We need the top plate of a gantry leg, where the runway beam is set down and lined up on site. The leg is a 200 mm square tube, centred under the plate. Take the leg's axis as origin, x along the runway.

Above sits a flat seat under a 250 mm wide runway tube. The seat has M20 threads at x ±42 and ±122, y ±157, and 16 mm dowel holes at x 0, y ±157. The fitters bolt up from below. A 6 mm cable rises on the leg's axis into the runway.

Worst load is 30 kN down, plus 15 kN along x when a bridge hits its end stop. Dry hall, 80 a year.

The runway's walls stand 25 mm outside the leg's, so the plate bends between them. With 15 kN a side over 200 mm, a 24.5 mm plate sees 15,000 × 25 / (200 × 24.5² / 6) = 19 MPa. That is low, and the plate stays flat under the bolts.

I cut it by plasma from 25 mm S355 and grind 0.5 mm off the top after welding, because weld heat pulls it out of flat. The holes are drilled in the welded leg for the same reason.

The outline is 320 × 380 mm, which leaves at least 22 mm of metal outside the 22 mm bolt holes. Two 16 mm dowels, reamed together with the seat, take the crash load: 15,000 / (2 × 201) = 37 MPa in shear. A ninth 22 mm hole in the middle passes the cable.

The part in build123d (millimetres):

```python
"""Leg cap."""

from build123d import *

UP = (0, 0, 1)
EAST = (1, 0, 0)
NORTH = (0, 1, 0)
SIDES = (-1, 1)


def grid(xs, ys, *z):
    return [(x, y, *z) for x in xs for y in ys]


def both(*values):
    return [s * v for v in values for s in SIDES]


CLEAR = {4: 4.5, 5: 5.5, 6: 6.6, 8: 9, 10: 11, 12: 13.5, 16: 17.5, 20: 22}
DOWEL_D = 16
GROUND = 0.5  # weldments are welded in jigs, stress-relieved and straightened; then this comes off their joint faces
CAP, CAP_T, CAP_BOLTS, CAP_DOWELS = (320, 380), 25, grid(both(42, 122), both(157)), grid([0], both(157))
CAP_FACED = CAP_T - GROUND


def at(origin, z=UP, x=None):
    return Plane(Vector(*origin), x_dir=x or (NORTH if abs(Vector(z).X) > 0.99 else EAST), z_dir=z).location


def holes(d, points, way=UP, depth=None):
    with Locations(*[at(p, way) for p in points]):
        Hole(d / 2, depth)


def block(x0, x1, y0, y1, z0, z1, r=0, mode=Mode.ADD):
    """A rectangle, with round corners if r is given, extruded along z."""
    with BuildSketch(Plane.XY.offset(z0)) as outline:
        with Locations(((x0 + x1) / 2, (y0 + y1) / 2)):
            RectangleRounded(x1 - x0, y1 - y0, r) if r else Rectangle(x1 - x0, y1 - y0)
    extrude(outline.sketch, z1 - z0, mode=mode)


def slab(length, width, t, r=0, centre=(0, 0), z=0, mode=Mode.ADD):
    block(centre[0] - length / 2, centre[0] + length / 2, centre[1] - width / 2, centre[1] + width / 2, z, z + t, r, mode)


with BuildPart() as piece:
    slab(*CAP, CAP_FACED, 15)
    holes(CLEAR[20], CAP_BOLTS + [(0, 0)])
    holes(DOWEL_D, CAP_DOWELS)

result = piece.part
```
